- Two of these guide each leaf of a ten-leaf lens iris: one is its pivot, the other is pushed by a slotted ring. That makes 20 per lens, 120,000 a year.
- Leaf: spring steel 0.05 mm thick, with a 0.8 mm hole. The pin must be fixed in it for good.
- Pivot side: a hole 1.6 mm across and 1.4 mm deep, with the leaf lying 0.08 mm above its mouth.
- Driven side: a slot 1.6 mm wide through a 1.5 mm plate.
- Neighbouring leaves slide across the far side of the joint, where no more than 0.06 mm may stand up, without a sharp edge.
- Load is only the friction of the leaves. They run dry.

At 120,000 a year a turned pin wastes time and metal, so this one is headed from brass C260 wire, which is soft enough to rivet without tearing the thin leaf.

The body is 1.52 mm across, giving 0.04 mm clearance all round in hole and slot, and 1.4 mm long, which stays 0.08 mm off the bottom of the pivot hole. Its tip is chamfered 0.1 mm to find the hole.

A 0.8 mm tenon passes through the leaf, and the step beside it forms a shoulder 0.36 mm wide that holds the leaf square. The tenon is then spread into a flat cone 1.4 mm across and only 0.04 mm high. The next leaf rides up its slope and does not catch on an edge.

The part in FreeCAD (millimetres):

```python
"""Blade pin."""

import FreeCAD as App
import Part
from FreeCAD import Vector

RUN = 0.04
EDGE = 0.2  # chamfer
BLADE_T = 0.05
PIN_HOLE, PIN_L, TENON_D = 1.6, 1.4, 0.8
RIVET_D, RIVET_TOP, RIVET_H = 1.4, 0.7, 0.04  # a flat cone that the next blade slides over

r = PIN_HOLE / 2 - RUN
tip = Part.makeCone(r - EDGE / 2, r, EDGE / 2, Vector(0, 0, -PIN_L))
body = Part.makeCylinder(r, PIN_L - EDGE / 2, Vector(0, 0, -PIN_L + EDGE / 2))
tenon = Part.makeCylinder(TENON_D / 2, BLADE_T)
rivet = Part.makeCone(RIVET_D / 2, RIVET_TOP / 2, RIVET_H, Vector(0, 0, BLADE_T))
pin = body.multiFuse([tip, tenon, rivet])

result = pin
Part.show(result)
```
